This link joins a robot's shoulder to its elbow. Take the shoulder axis as origin and y from the machine's centre plane. Reducer carriers bolt on at y = −200 mm on the shoulder and y = −225 mm on the elbow, 1,075 mm above; each has a 120 mm register and twelve M16 on 172 mm. A 10 mm pin on the same circle clocks each carrier, above the shoulder axis and behind the elbow axis. A spring balancer pulls with up to 23 kN on a 25 mm pin, which a collar and a sleeve seat in 30 mm bores, 232 mm behind the origin, 24 mm below it, at y = −189 mm. Its 288 mm can pivots 412 mm behind and 24 mm below the origin, reaches 132 mm ahead of that pivot and 407 mm behind it, and must stay clear from 60° of backward lean to 76° forward. Stop buffers at 212 mm radius leave 170° between their faces, from 65° above the forward horizontal to 105° below it, to be met 1° past each end. They sit at y = −58 mm, and in a runaway they fold at 220 kN. The forearm turns from 80° below square to this link to 210° above. With the forearm square, the round ends of its 44 mm post stand 194 mm ahead of the elbow axis, 110 and 200 mm above it. 2° past each end of the travel the post must meet a buffer on this link, 50 mm across and 32 mm high, at y = −198 mm: 223 mm from the elbow axis at the lower end, 279 mm at the upper. Either drive peaks at 12.3 kN m, and the springs add 5.1. The load hangs 0.3 m to one side. Yearly need: 3,000.

The load hangs to one side, so the link is twisted as well as bent. A closed box resists both, and a cored sand casting in ductile iron gives it together with hubs, clevis and stop lug.

- The beam bows forward of the line between the axes, which lets it lean back over the balancer.
- Walls are 14 mm. At 680 mm up the box is about 211 × 143 mm. The full 17.4 kN m there, over 0.5 million mm³, is 35 MPa.
- Two hatches let the core out. They sit at mid-width, where fore-and-aft bending stresses the wall least.
- The bolted floors are 40 mm thick at the shoulder and 51 mm at the elbow. Twelve M16 at about 130 kN hold 12 × 130 × 0.15 × 0.086 = 20 kN m by friction, above the peak.
- The stop lug spans 32°: the 170° between the buffers less 138° of travel. A folding buffer pushes it with 220 kN, 58 mm out from the hub's rim. The lug is 68 × 118 mm there, or 158,000 mm³, and bends at 81 MPa. At 212 mm radius the blow is 47 kN m. Even with the full 17.4 on top, the box sees 128 MPa, and ductile iron yields at about 250.

The part in build123d (millimetres):

```python
"""Lower arm."""

import math
from functools import cache
from types import SimpleNamespace as Sizes
from build123d import *

SHOULDER_OFFSET = 312
SHOULDER_HEIGHT = 670
ARM_LENGTH = 1075
DRAFT = 1.5
LEAD_IN = 0.5
SLIP = 0.04  # shaft under hole
PITCH = {3: 0.5, 4: 0.7, 5: 0.8, 6: 1, 8: 1.25, 10: 1.5, 12: 1.75, 16: 2, 20: 2.5, 24: 3}
CLEARANCE = {3: 3.4, 4: 4.5, 5: 5.5, 6: 6.6, 8: 9, 10: 11, 12: 13.5, 16: 17.5}
MAIN = Sizes(start=-12, case=((284, 0), (334, 22), (284, 98)), inside=-12, bore=250, journal=206, race=24, face=106, head=226, hollow=60,
             case_bolts=(12, 308, 16), carrier_bolts=(16, 172, 12), dowels=[(86, 0)], pilot=120, o_rings=(288, 134))
BEND = Sizes(start=-38, case=((164, -10), (198, 0), (164, 24)), inside=-35, bore=154, journal=136, race=13, face=27, head=160, hollow=44,
             case_bolts=(6, 188, 16), carrier_bolts=(8, 118, 10), dowels=[(-62, 0)], pilot=102, o_rings=(172, 146))
TWIST = Sizes(start=-6, case=((120, 0), (202, 26), (160, 42)), inside=2, bore=146, journal=122, race=9, face=48, head=160, hollow=44,
              case_bolts=(8, 182, 8), carrier_bolts=(10, 104, 6), pilot=70, square=170, o_rings=(152, 74))
TURRET = Sizes(r=228, room=184, pinion_room=39, plinth=90, plinth_end=238, front=-361, ring=170, recess=143, face=-94, side=98, bevel=(50, 26), tooling=((-50, 229), (50, 229)))
LUG = Sizes(r0=178, r1=246, top=4, under=-28, y=-27, knee=-128, root=-213, overrun=1)
ELBOW_CUP = Sizes(wall=3, h=32)
BALANCER = Sizes(x=100, y=-189, d=288, bore=262, front=-122, seat=-100, rear=357, dome=393, cap=407, cap_d=163, boss=147, thread=268, wall=15, jacks=134)
BALANCER_DROP = 24  # under the shoulder axis, so that the arm clears the balancer's can until the shoulder's rear buffer has folded
EYE = Sizes(r=232, pin=25, collar=30, flange=60, t=6, circle=45, lug=34, slot=28, ball=20, outer=-262, inner=-145)
ARM = Sizes(hub=192, skirt=-116, parting=-259, outer=-372, recess=155, floor=-240, top_hub=143, top_rim=110, top_recess=104, top_floor=-276, wall=14)
ELBOW_FACE = -119
ARM_SEAT, ARM_TOP_SEAT = TURRET.face - MAIN.face, ELBOW_FACE - MAIN.face
ARM_ROWS = ((0, -186, 150, -263, -124), (108, -191, 128, -286, -130), (215, -192, 72, -314, -152), (322, -192, 48, -346, -182),
            (430, -192, 36, -368, -204), (538, -192, 28, -372, -218), (645, -189, 24, -372, -227), (752, -180, 26, -371, -232),
            (860, -167, 48, -366, -234), (968, -152, 92, -356, -234), (1075, -134, 128, -344, -234))
HATCH = Sizes(places=((-80, -194, 460), (-82, -220, 680)), w=104, length=154, window=(60, 110), t=6, lean=10, screws=((-40, -25), (40, -25), (40, 25), (-40, 25)))
ARM_EARTH_BOSS = Sizes(x=-150, y=-210, z=560, d=22)
ARM_BOSSES = Sizes(places=((-173, 540), (-146, 620)), d=27, y=-382)
DOWEL = Sizes(d=10, length=30, deep=18, proud=12)  # ISO 8734
ELBOW_POST = Sizes(x=-194, z=200, low=110, d=44, y=-223, root=-128)
ELBOW_TRAVEL = (-80, 210)
ELBOW_RIB = Sizes(w=58, y=-170, buffer=-198, back=28, overrun=2)
X, Y, Z = Vector(1, 0, 0), Vector(0, 1, 0), Vector(0, 0, 1)
DOWN = (Align.CENTER, Align.CENTER, Align.MAX)


def frame(origin, z, x=None):
    return Location(Plane(origin, x_dir=x or (Y if abs(Vector(z).X) > 0.5 else X), z_dir=z))


def polar(r, angle, centre=(0, 0)):
    return centre[0] + r * math.cos(math.radians(angle)), centre[1] + r * math.sin(math.radians(angle))


def circle_of(d, count, start=None):
    return [polar(d / 2, (180 / count if start is None else start) + 360 * k / count) for k in range(count)]


def spots(place, points):
    return [place * Pos(*point) for point in points]


def steps(start, *rungs):
    """Corners (r, z) of a stepped round; each rung is a diameter and where it ends."""
    starts = [start, *(end for _, end in rungs)]
    return [(d / 2, z) for (d, end), begin in zip(rungs, starts) for z in (begin, end)]


def outline(points, radius=0):
    """A polygon, its corners rounded if a radius is given."""
    points = list(points)
    if sum(a[0] * b[1] - b[0] * a[1] for a, b in zip(points, points[1:] + points[:1])) < 0:
        points.reverse()
    face = Face(Wire.make_polygon(points))
    return face.fillet_2d(radius, face.vertices()) if radius else face


def section(outside, inside=None, edge=LEAD_IN):
    """The half section of a round piece, with a lead-in on each square outer corner."""
    points = [Vector(p) for p in (*outside, *(inside or [(0, outside[0][1]), (0, outside[-1][1])])[::-1])]
    corners = []
    for a, b, c in zip(points[-1:] + points, points, points[1:] + points[:1]):
        before, after = (b - a).normalized(), (c - b).normalized()
        broken = edge and b.X > 0 and before.cross(after).Z > 0.99 and min((b - a).length, (c - b).length) > 1.9 * edge
        corners += [b - before * edge, b + after * edge] if broken else [b]
    return Plane.XZ * outline((p.X, p.Y) for p in corners)


def blended(points, radii):
    """The half section of a cast round, with a radius at the numbered corners."""
    face = outline(points)
    for k, radius in radii.items():
        face = face.fillet_2d(radius, [face.vertices().sort_by_distance((*points[k], 0))[0]])
    return Plane.XZ * face


def belt(*wheels):
    """The outline stretched counter-clockwise round circles (x, y, r); a negative radius is a hollow."""
    lines = []
    for (x0, y0, r0), (x1, y1, r1) in zip(wheels, wheels[1:] + wheels[:1]):
        out = math.degrees(math.atan2(y1 - y0, x1 - x0) - math.acos((r0 - r1) / math.hypot(x1 - x0, y1 - y0)))
        lines.append(Edge.make_line(polar(r0, out, (x0, y0)), polar(r1, out, (x1, y1))))
    arcs = [Edge.make_tangent_arc(a @ 1, a % 1, b @ 0) for a, b in zip(lines, lines[1:] + lines[:1]) if (a @ 1 - b @ 0).length > 1e-6]
    face = Face(Wire(lines + arcs))
    return face if face.normal_at().Z > 0 else -face


def disc(r, centre=(0, 0)):
    return Face(Wire.make_circle(r, Plane((*centre, 0))))


def drafted(face, height, edge=0, taper=DRAFT):
    """A cast boss or pocket that narrows along z, its far edge rounded."""
    with BuildPart() as boss:
        extrude(face, height, dir=Z, taper=taper)
        if edge:
            fillet(boss.faces().sort_by(Axis.Z)[-1].edges(), edge)
    return boss.part


def sideways(face, y0, y1, edge=0, taper=DRAFT):
    """The same from y0 to y1, for a face drawn in (x, z)."""
    boss = Plane.XZ * drafted(face, abs(y1 - y0), edge, taper)
    return Pos(0, y0, 0) * (boss if y1 < y0 else boss.mirror(Plane.XZ))


def spun(face, place):
    """A half section revolved about the z axis of that place."""
    return place * Solid.revolve(face, 360, Axis.Z)


def drilled(d, depth):
    Cylinder(d / 2, depth, align=DOWN, mode=Mode.SUBTRACT)


def tap_drill(m, pitch=None):
    return round(m - (pitch or PITCH[m]), 1)


def tapped(m, depth, pitch=None):
    """A blind thread with the tap drill's hole under it."""
    core, bottom = tap_drill(m, pitch), depth + math.ceil(2.5 * (pitch or PITCH[m]))
    add(spun(section(steps(-bottom, (core, -depth), (m, 0)), edge=0), Pos()), mode=Mode.SUBTRACT)


def slot(length, width):
    return belt(((width - length) / 2, 0, width / 2), ((length - width) / 2, 0, width / 2))


AXIS_2 = Pos(-SHOULDER_OFFSET, 0, SHOULDER_HEIGHT)
SHOULDER_SEAT = AXIS_2 * frame((0, TURRET.face, 0), -Y, Z)
ELBOW_SEAT = frame((0, ELBOW_FACE, 0), -Y)
OVER = Rot(180, 0, 0)
EYE_PIN_SEAT = frame((EYE.r, EYE.outer, -BALANCER_DROP), -Y)
ARM_EARTH = frame((ARM_EARTH_BOSS.x, ARM_EARTH_BOSS.y, ARM_EARTH_BOSS.z), Y)


def up(z):
    return Pos(0, 0, z)


def elbow_buffer_seat(travel, height, sense):
    """The face under the buffer that the post's end at this height meets, a little past the end of the travel."""
    angle = math.degrees(math.atan2(ELBOW_POST.x, height)) + travel + sense * ELBOW_RIB.overrun
    return up(ARM_LENGTH) * Rot(0, angle, 0) * frame((sense * (ELBOW_POST.d / 2 + ELBOW_CUP.h), ELBOW_RIB.buffer, math.hypot(ELBOW_POST.x, height)), -X * sense)


ELBOW_RIB_ENDS = [elbow_buffer_seat(*end) for end in zip(ELBOW_TRAVEL, (ELBOW_POST.low, ELBOW_POST.z), (-1, 1))]
ELBOW_BUFFER_SEATS = [end * Rot(0, DRAFT, 0) for end in ELBOW_RIB_ENDS]


def carrier_holes(reducer):
    _, circle, count = reducer.carrier_bolts
    return circle_of(circle, count + 2)[1:-1] if reducer is BEND else circle_of(circle, count, 15 if reducer is TWIST else None)


def arm_section(z, front, rear, outer, inner, wall=0):
    """A rounded box that leans in on both sides of the parting."""
    front, rear, outer, inner, slope = front + wall, rear - wall, outer + wall, inner - wall, math.tan(math.radians(DRAFT))
    lean = [slope * abs(y - ARM.parting) for y in (outer, inner)]
    face = outline([(front, ARM.parting), (front + lean[0], outer), (rear - lean[0], outer), (rear, ARM.parting), (rear - lean[1], inner), (front + lean[1], inner)])
    for y, radius in ((outer, 18), (inner, 34)):
        face = face.fillet_2d(min(radius - wall / 2, 0.75 * abs(y - ARM.parting)), [v for v in face.vertices() if abs(v.Y - y) < 1e-6])
    return up(z) * face


def arm_lug(foot=LUG.root):
    """The shoulder's stop lug."""
    profile = outline([(LUG.r0, LUG.y), (LUG.r1, LUG.y), (LUG.r1, LUG.knee), (ARM.hub - 2, foot), (LUG.r0, foot)])
    return Rot(0, 180 + LUG.under, 0) * Solid.revolve(profile, LUG.top - LUG.under, Axis.Y)


@cache
def arm_skin():
    top = (0, ARM_LENGTH)
    with BuildPart() as skin:
        loft([arm_section(*row) for row in ARM_ROWS])
        add(sideways(disc(ARM.hub), ARM.parting, ARM.skirt, 3, 1))
        add(spun(blended([(0, ARM.outer), (ARM.top_rim, ARM.outer), (ARM.top_hub, -349), (ARM.top_hub + 2, ARM.parting), (ARM.top_hub + 1, ARM_TOP_SEAT - 4), (0, ARM_TOP_SEAT - 4)],
                         {2: 12, 4: 6}), frame((0, 0, ARM_LENGTH), Y, -Z)))
        # Clevis for the balancer's rod, cut back underneath for the rod's lock nut at full lean; hatch pads
        clevis = Pos(0, -BALANCER_DROP) * belt((EYE.r, 0, EYE.lug), (170, 44, 8), (160, -10, 8))
        add([sideways(clevis, ARM.parting, y) for y in (EYE.outer, EYE.inner)])
        for x, y, z in HATCH.places:
            add(sideways(Pos(x, z) * Rot(0, 0, 90) * slot(HATCH.length + 12, HATCH.w + 12), y - 26, y, 3))
            fillet(skin.edges(Select.NEW), 8)
        add(sideways(disc(ARM_EARTH_BOSS.d / 2, (ARM_EARTH_BOSS.x, ARM_EARTH_BOSS.z)), ARM_EARTH_BOSS.y - 20, ARM_EARTH_BOSS.y, 2))
        add([sideways(disc(ARM_BOSSES.d / 2 + 1, place), ARM.outer + 12, ARM_BOSSES.y) for place in ARM_BOSSES.places])
        fillet(skin.edges(Select.NEW), 5)
        draft = (ELBOW_RIB.buffer - ARM.parting) * math.tan(math.radians(DRAFT))
        rib = [(end * Pos(0, side * ELBOW_RIB.w / 2, draft)).position for end in ELBOW_RIB_ENDS for side in (-1, 1)]
        rib.insert(2, (ELBOW_RIB_ENDS[1] * Pos(0, -ELBOW_RIB.w / 2, -ELBOW_RIB.back)).position)
        add(sideways(outline((p.X, p.Z) for p in rib), ARM.parting, ELBOW_RIB.y, 2))
        # Each hub is a cup on its outer side; the lower one also shrouds its reducer
        add(sideways(disc(ARM.recess + 2), -320, ARM.floor + 3, 8), mode=Mode.SUBTRACT)
        add(sideways(disc(ARM.top_recess + 3, top), ARM.outer - 1, ARM.top_floor + 3), mode=Mode.SUBTRACT)
        add(spun(blended([(0, ARM_SEAT - 4), (151, ARM_SEAT - 4), (153, -150), (170, -136), (171, ARM.skirt + 1), (0, ARM.skirt + 1)], {1: 5}), frame((0, 0, 0), Y)), mode=Mode.SUBTRACT)
        for centre, seat, floor in (((0, 0), ARM_SEAT, ARM.floor), (top, ARM_TOP_SEAT, ARM.top_floor)):
            add(sideways(disc(MAIN.head / 2, centre), seat - 5, seat, taper=0))
            add(sideways(disc(MAIN.carrier_bolts[1] / 2 + 14, centre), floor + 4, floor, taper=0))
    return skin.part


@cache
def arm_room():
    """The beam's hollow and its two hatches"""
    with BuildPart() as room:
        loft([arm_section(*row, ARM.wall) for row in ARM_ROWS[1:]])
        for z, r in ((0, 180), (ARM_LENGTH, 128)):
            with Locations(frame((0, 0, z), Y, Z)):
                drilled(2 * r, 400)
        for x, y, z in HATCH.places:
            add(sideways(Pos(x, z) * Rot(0, 0, 90) * slot(*HATCH.window[::-1]), -280, y + 30))
    return room.part


def clevis_slot():
    return sideways(outline([(ARM.hub + 3, -90), (EYE.r + 50, -90), (EYE.r + 50, 90), (ARM.hub + 3, 90)]), BALANCER.y - EYE.slot / 2, BALANCER.y + EYE.slot / 2, taper=0)


def hatch_seats():
    return [frame(place, Y) for place in HATCH.places]


def hub_dowels():
    """One pin clocks each reducer's carrier"""
    seats = AXIS_2.inverse() * SHOULDER_SEAT, up(ARM_LENGTH) * ELBOW_SEAT
    return [seat * Pos(*MAIN.dowels[0], MAIN.face) * OVER for seat in seats]


with BuildPart() as arm:
    add(arm_skin())
    add(arm_lug())
    add([arm_room(), clevis_slot()], mode=Mode.SUBTRACT)
    for z, seat, floor in ((0, ARM_SEAT, ARM.floor), (ARM_LENGTH, ARM_TOP_SEAT, ARM.top_floor)):
        add(spun(section(steps(-1, (MAIN.pilot - SLIP, 4))), frame((0, seat, z), Y)))
        with Locations(frame((0, floor, z), -Y)):
            drilled(20, seat + 4 - floor)  # grease outlet, and the way to the draw bolt
            with Locations(carrier_holes(MAIN)):
                drilled(CLEARANCE[16], seat - floor)
    for dowel, floor in zip(hub_dowels(), (ARM.floor, ARM.top_floor)):
        with Locations(dowel):
            drilled(DOWEL.d, dowel.position.Y - floor)
    with Locations(EYE_PIN_SEAT):
        drilled(EYE.collar, EYE.inner - EYE.outer)
        with Locations(circle_of(EYE.circle, 2)):
            tapped(6, 12)
    with Locations([spot for seat in hatch_seats() for spot in spots(seat, HATCH.screws)]):
        tapped(6, 12)
    with Locations([frame((x, ARM_BOSSES.y, z), -Y) for x, z in ARM_BOSSES.places]):
        tapped(10, 14)
    with Locations(ARM_EARTH):
        tapped(5, 10)
    with Locations(ELBOW_BUFFER_SEATS):
        tapped(10, 17)

result = arm.part
```
